- Purpose: hold the rear camera and its ring lamp inside the stern dome of an underwater vehicle, and lead their 4 W to the metal seat of the dome.
- Datum: the dome's centre. Outward is positive. The dome's inside is a sphere of 45 mm radius.
- Seat: two ledges with M3 holes, 41 mm above and below the centre. The upper support is at -6. The lower is at -4.5, as another part's 1.5 mm leg lies there. Nothing may reach beyond 45 mm from the axis at the seat.
- Lamp: a board 54 mm across with its back at +29 and four M2 holes on a 28 mm square.
- Camera: a 32 mm square board on 12 mm spacers behind the same four holes. Its 14 mm lens barrel looks out through the lamp.
- Dry air inside; the vehicle is carried and knocked about.
- 60 a year.

Still air in a dome cools poorly, so the bracket itself is the heat path. I cut it from 1.5 mm 5052 sheet by laser, bend it four times into a hat section and anodise it. At 60 a year this needs no tool.

The web lies flat behind the lamp board. Each leg is 34 mm wide. With 2 W down each, the rise over a 50 mm path is 2 x 0.05 / (138 x 51e-6) = 14 K, to which the joints add some.

The width of the legs is set by the dome. At 34 mm the bent corners come to 43.9 mm from the centre; at 41 mm, the width of the web's plate, they would reach 45.4 mm and touch.

The lower leg is 1.5 mm shorter, for the part beneath it. The feet end in an arc of 44.5 mm radius. A 16 mm hole passes the lens barrel, and the four 2.4 mm holes serve lamp and camera together.

The model, in CadQuery:

```python
"""Camera bracket. A hat section; z points out of the dome, y down. Bedded in paste, it leads the 4 W of lamp and camera to the seat with a rise of 18 K."""

import cadquery as cq

SIDES = (-1, 1)  # both ways from the axis; in y, -1 is up and 1 is down
HULL_D = 110
HULL_R = HULL_D / 2
SEAT_COLLAR = 2
SEAT_FACE = 8
LEDGE_SCREW = 41
CARRIER_Y = SEAT_COLLAR - SEAT_FACE
REAR_TRAY_T = 1.5
CAMERA_HOLES = 28
HAT_T, HAT_WEB, HAT_H, HAT_W, HAT_LEG_W, HAT_FOOT = 1.5, 29, 60, 41, 34, 44.5
HAT_PLATE_H = 46
HAT_HOLE = 16

HAT_SCREWS = [(0, s * LEDGE_SCREW) for s in SIDES]
HAT_BASES = (CARRIER_Y, CARRIER_Y + REAR_TRAY_T)  # the lower foot stands on the leg of the rear tray

inner, top = HAT_H / 2 - HAT_T, HAT_WEB - HAT_T
upper, lower = ([(s * inner, top, HAT_T), (s * inner, base, 2 * HAT_T), (s * HULL_R, base, 0), (s * HULL_R, base + HAT_T, 0),
                 (s * HAT_H / 2, base + HAT_T, HAT_T), (s * HAT_H / 2, HAT_WEB, 2 * HAT_T)] for s, base in zip(SIDES, HAT_BASES))
corners = lower + upper[::-1]

bracket = (
    cq.Workplane("YZ", origin=(-HAT_LEG_W / 2, 0, 0))
    .polyline([c[:2] for c in corners])
    .close()
    .extrude(HAT_LEG_W)
)
for y, z, radius in (c for c in corners if c[2]):
    bracket = bracket.edges("|X").edges(cq.selectors.NearestToPointSelector((0, y, z))).fillet(radius)

foot_trim = (
    cq.Workplane("XY", origin=(0, 0, CARRIER_Y))
    .circle(HULL_D)
    .circle(HAT_FOOT)
    .extrude(REAR_TRAY_T + HAT_T)
)
plate = (
    cq.Workplane("XY", origin=(0, 0, top))
    .rect(HAT_W, HAT_PLATE_H)
    .extrude(HAT_T)
    .edges("|Z")
    .fillet(3)
)

result = (
    bracket.cut(foot_trim)
    .union(plate)
    .faces(">Z")
    .workplane(origin=(0, 0, 0))
    .hole(HAT_HOLE)
    .rarray(CAMERA_HOLES, CAMERA_HOLES, 2, 2)
    .hole(2.4)
    .pushPoints(HAT_SCREWS)
    .hole(3.4)
)
```
